When a birdhouse reaches the top of its pole, this part stops it, lines it up and keeps it from turning. On the way it guides the house on the pole.

It sits on the house's flat ceiling, our datum, and is held by M5 screws at x ±38 mm. The 31.75 mm pole passes through its middle, with 4.8 mm ropes at x ±20 mm. At the top stop, two fixed round pegs of 10 mm diameter have their axis 12 mm above the ceiling, along y, and reach from 17.9 to 25.9 mm on either side of the pole. A steel fitting round the pole fills the space within y ±17.9 mm, down to 3 mm above the ceiling.

The house may arrive turned by 15 degrees. The rope can press it up with 200 N, and wind adds 55 N sideways. Rain gets in. 5,000 a year.

The pegs need something to seat in on both sides of the pole, so I use an upright channel. Its walls stand at y 21.5 to 23 mm, outside the fitting and within the pegs' length. Each has a notch with a 5.2 mm radius, centred 12 mm up. The notch flares to 24 mm at the wall's top edge, 25 mm up. This catches a peg 7 mm off centre, or a house turned by about 17 degrees, and steers it in.

The base is 1.5 mm thick, so it stays 1.5 mm under the fitting. Its 33 mm hole guides the pole with 1.25 mm of play, and a 60 x 7 mm slot across it passes both ropes.

Galvanised steel DX51D stands up to the pegs better than soft aluminium would: 100 N on a 10 x 1.5 mm contact is 6.7 MPa, repeated at every hoist. A progressive die pierces, notches and bends it, and tumbling takes off the burrs that would cut the rope.

The part in FreeCAD (millimetres):

```python
"""Centre bracket."""

import FreeCAD as App
import Part
from FreeCAD import Vector

ROOM = 152
STEEL = 1.5
GUIDE_D = 33
ROPE_SLOT_W = 7
BRACKET_L, BRACKET_W, BRACKET_H, BRACKET_SCREW_X, NOTCH_MOUTH, ROPE_SLOT_L = 100, 46, 25, 38, 24, 60
BOLT_Z = 316
BUSH_D = 10
M5_HOLE = 5.5
ATTIC_Z = 2 * ROOM

X = Vector(1, 0, 0)
Y = Vector(0, 1, 0)


def edges_at(shape, direction, z):
    """The straight edges along direction that lie at height z."""
    return [
        e for e in shape.Edges
        if all(abs(v.Z - z) < 1e-6 for v in e.Vertexes)
        and abs(e.tangentAt(e.FirstParameter).dot(direction)) > 0.999
    ]


def channel(length, width, height, t):
    """A channel along x, with its back on z = 0."""
    inside = Part.makeBox(length, width - 2 * t, height - t, Vector(-length / 2, -width / 2 + t, t))
    inside = inside.makeFillet(t, edges_at(inside, X, t))
    outside = Part.makeBox(length, width, height, Vector(-length / 2, -width / 2, 0))
    outside = outside.makeFillet(2 * t, edges_at(outside, X, 0))
    return outside.cut(inside)


seat = BOLT_Z - ATTIC_Z
part = channel(BRACKET_L, BRACKET_W, BRACKET_H, STEEL)
part = part.makeFillet(8, edges_at(part, Y, BRACKET_H))

# flared notches seat on the pegs, whose diameter is BUSH_D
notch_r = BUSH_D / 2 + 0.2
p1 = Vector(-notch_r, -BRACKET_W, seat)
p2 = Vector(notch_r, -BRACKET_W, seat)
p3 = Vector(NOTCH_MOUTH / 2, -BRACKET_W, BRACKET_H)
p4 = Vector(-NOTCH_MOUTH / 2, -BRACKET_W, BRACKET_H)
notch_wire = Part.Wire([
    Part.Arc(p1, Vector(0, -BRACKET_W, seat - notch_r), p2).toShape(),
    Part.LineSegment(p2, p3).toShape(),
    Part.LineSegment(p3, p4).toShape(),
    Part.LineSegment(p4, p1).toShape(),
])
notch = Part.Face(notch_wire).extrude(Vector(0, 2 * BRACKET_W, 0))
part = part.cut(notch)

guide = Part.makeCylinder(GUIDE_D / 2, STEEL)

slot_r = ROPE_SLOT_W / 2
slot_x = ROPE_SLOT_L / 2 - slot_r
s1 = Vector(-slot_x, -slot_r, 0)
s2 = Vector(slot_x, -slot_r, 0)
s3 = Vector(slot_x, slot_r, 0)
s4 = Vector(-slot_x, slot_r, 0)
slot_wire = Part.Wire([
    Part.LineSegment(s1, s2).toShape(),
    Part.Arc(s2, Vector(ROPE_SLOT_L / 2, 0, 0), s3).toShape(),
    Part.LineSegment(s3, s4).toShape(),
    Part.Arc(s4, Vector(-ROPE_SLOT_L / 2, 0, 0), s1).toShape(),
])
rope_slot = Part.Face(slot_wire).extrude(Vector(0, 0, STEEL))

part = part.cut(guide.fuse(rope_slot))
for x in (-BRACKET_SCREW_X, BRACKET_SCREW_X):
    part = part.cut(Part.makeCylinder(M5_HOLE / 2, STEEL, Vector(x, 0, 0)))

result = part.removeSplitter()
Part.show(result)
```
